Operators use a panel at the rear of a driverless vehicle, 200 a year, with an emergency mushroom 40 across and 39 tall, a push button and a selector (all for 22 mm holes), a 96 x 62 touch screen with an 87.4 x 53.4 body, and an aerial 30 across on an M12 stud. It mounts on a plastic cover 3 thick, curved to 900 radius and leaning away by 9°, with a 278 x 66 window and screw holes at (±148, ±26) from the window's centre, reached from behind. The bumper's face, curved to 928 radius, is 72 out from the cover at that centre, and the mushroom must stay at least 30 inside it.

The cover curves and leans, but the screen and switches want a flat face. The console is a shallow box, 320 x 78, with an upright front and a back edge that follows the cover's surface. Its face stands about 16 out at the centre.

On that face the mushroom would come within 11 of the bumper's curved face. It therefore sits in a conical dish 24 deep, and ends some 35 inside. The dish is 64 across at the mouth and 48 at its floor, which leaves room to strike and pull the button.

Curved back, dish and corner bosses in one piece would need a costly mould for 200 a year. Powder-printed PA12 needs none and is tough enough for a stop button. Walls are 3 thick. Four bosses with 2.3 mm pilots take tapping screws from behind, so no screw shows.

The model, in CadQuery:

```python
"""Console. It is drawn at the vehicle's nose, whose cover has the same curve and lean but no window, facing -y with z up, and is turned half round for the rear.
The origin is on the floor under the vehicle's centre; the centre of the rear cover's window is at x = 0, z = 249."""

import math
import cadquery as cq

SIDES = (1, -1)
GROUND = 25
NOSE_Y = 615
NOSE_R = 900
RAKE = 9
MASK_T = 3
BUTTON_HOLE = 22.3
CONSOLE_Z, CONSOLE, CONSOLE_Y = 249, (320, 78), 596
SCREEN_X = 50
SCREEN_CUT = (88, 54)
STOP_X, START_X, RELEASE_X, ANTENNA_X, CONSOLE_SCREWS = -106, -55, -19, 126, (148, 26)
DISH_D, DISH_FLOOR, DISH_DEPTH = 64, 48, 24
RAKED = cq.Plane(
    origin=(0, -NOSE_Y, GROUND),
    xDir=(1, 0, 0),
    normal=(0, math.sin(math.radians(RAKE)), math.cos(math.radians(RAKE))),
)


def tan(degrees):
    return math.tan(math.radians(degrees))


def front(y):
    """The plane across the vehicle at y, looking forward; sketches on it are (x, z) from the console's centre."""
    return cq.Workplane("XZ", origin=(0, y, CONSOLE_Z))


def four(a, b):
    return [(i * a, j * b) for i in SIDES for j in SIDES]


def on_skin(x, z):
    """The plane that touches the nose at (x, z); its normal points out."""
    depth = math.sqrt(NOSE_R**2 - x**2)
    y = -NOSE_Y + (NOSE_R - depth) / math.cos(math.radians(RAKE)) + (z - GROUND) * tan(RAKE)
    normal = (RAKED.xDir * x - RAKED.yDir * depth) * (1 / NOSE_R)
    return cq.Plane(origin=(x, y, z), xDir=cq.Vector(0, 0, 1).cross(normal), normal=normal)


def skin():
    """All that lies behind the raked, curved nose."""
    return cq.Workplane(RAKED).workplane(offset=-80).center(0, NOSE_R).circle(NOSE_R).extrude(480)


width, height = CONSOLE
console = (
    front(-CONSOLE_Y)
    .rect(width, height)
    .extrude(-60)
    .edges("|Y")
    .fillet(10)
    .faces("<Y")
    .edges()
    .fillet(3)
)

# corner bosses
bosses = (
    front(-CONSOLE_Y + MASK_T)
    .pushPoints([(x + math.copysign(2, x), z + math.copysign(2, z)) for x, z in four(*CONSOLE_SCREWS)])
    .rect(20, 20)
    .extrude(-60)
)
pocket = (
    front(-CONSOLE_Y + MASK_T)
    .rect(width - 2 * MASK_T, height - 2 * MASK_T)
    .extrude(-60)
    .cut(bosses)
)
console = console.cut(pocket).cut(skin())

console = (
    console.copyWorkplane(front(-CONSOLE_Y))
    .pushPoints([(SCREEN_X, 0)])
    .rect(*SCREEN_CUT)
    .pushPoints([(START_X, 0), (RELEASE_X, 0)])
    .circle(BUTTON_HOLE / 2)
    .pushPoints([(ANTENNA_X, 0)])
    .circle(6.3)
    .cutBlind(-MASK_T)
)

# the stop button's dish
stop = cq.Workplane("XY", origin=(STOP_X, -CONSOLE_Y, CONSOLE_Z))
dish = (
    stop.polyline([
        (0, 0),
        (DISH_D / 2 + MASK_T, 0),
        (DISH_FLOOR / 2 + MASK_T - 1, DISH_DEPTH + MASK_T),
        (0, DISH_DEPTH + MASK_T),
    ])
    .close()
    .revolve(360, (0, 0), (0, 1))
)
hollow = (
    cq.Workplane("XY", origin=(STOP_X, -CONSOLE_Y, CONSOLE_Z))
    .polyline([
        (0, 0),
        (DISH_D / 2, 0),
        (DISH_FLOOR / 2, DISH_DEPTH),
        (BUTTON_HOLE / 2, DISH_DEPTH),
        (BUTTON_HOLE / 2, DISH_DEPTH + MASK_T),
        (0, DISH_DEPTH + MASK_T),
    ])
    .close()
    .revolve(360, (0, 0), (0, 1))
)
console = console.union(dish).cut(hollow)

for x, z in four(*CONSOLE_SCREWS):
    pilot = cq.Workplane(on_skin(x, CONSOLE_Z + z)).circle(1.15).extrude(17 / 2, both=True)
    console = console.cut(pilot)  # pilots for 2.9 tapping screws

result = console
```
